Carrying handle for one side of a 37 kg outdoor robot; 800 a year. Datum: midway between its two feet, at their lower ends; z up, mm.

- Feet: two upright legs at x ±95. They lie against a flat bracket and are held by M6 screws running across, at z 10 and 50.
- Each leg's lower end will be filled by a separate solid plug, made to suit.
- The legs pass a slot in the robot's plastic shell, 25 wide and 215 long, whose upper surface is at z 128. Fingers must fit between that surface and the grip.
- Nothing may stand higher than z 250.
- Load: 363 N upward at the middle of the grip.
- Bare hands, rain, and paint that gets washed off.

A bow bent from one tube gives a round grip and two legs with no joint. I choose 22 × 2 mm tube in 6061-T4: this temper still bends well, where the fully hardened one tends to crack. The tube leaves 1.5 mm on each side in the slot.

The bends have a 70 mm radius, a little over three diameters, which leaves 50 mm of straight grip between them. The grip's centre is at z 176, so its underside is 37 mm above the shell. That is enough for fingers, though tight in thick gloves.

Taken as a simple beam between the legs, the grip sees 363 × 190 / 4 = 17 N m. Divided by the tube's 577 mm³, that is 30 MPa, well below yield. The four screw positions are drilled 6.6 mm through both walls after bending, and the bare aluminium stands the weather.

The model, in CadQuery:

```python
"""Handle."""

import cadquery as cq

HANDLE_SPAN = 190
HANDLE_TOP_Z = 426
HANDLE_FOOT_Z = 250
HANDLE_D = 22
HANDLE_WALL = 2
HANDLE_BEND_R = 70
HANDLE_BOLT_Z = (260, 300)
CLEAR = {3: 3.4, 4: 4.5, 5: 5.5, 6: 6.6}      # ISO 273, medium

half, height = HANDLE_SPAN / 2, HANDLE_TOP_Z - HANDLE_FOOT_Z
path = (
    cq.Workplane("XZ")
    .moveTo(-half, 0)
    .lineTo(-half, height - HANDLE_BEND_R)
    .tangentArcPoint((HANDLE_BEND_R, HANDLE_BEND_R))
    .lineTo(half - HANDLE_BEND_R, height)
    .tangentArcPoint((HANDLE_BEND_R, -HANDLE_BEND_R))
    .lineTo(half, 0)
)
bolts = (
    cq.Workplane("XZ")
    .pushPoints([(x, z - HANDLE_FOOT_Z) for x in (-half, half) for z in HANDLE_BOLT_Z])
    .circle(CLEAR[6] / 2)
    .extrude(HANDLE_D, both=True)
)
handle = (
    cq.Workplane("XY")
    .center(-half, 0)
    .circle(HANDLE_D / 2)
    .circle(HANDLE_D / 2 - HANDLE_WALL)
    .sweep(path)
    .cut(bolts)
)

result = handle
```
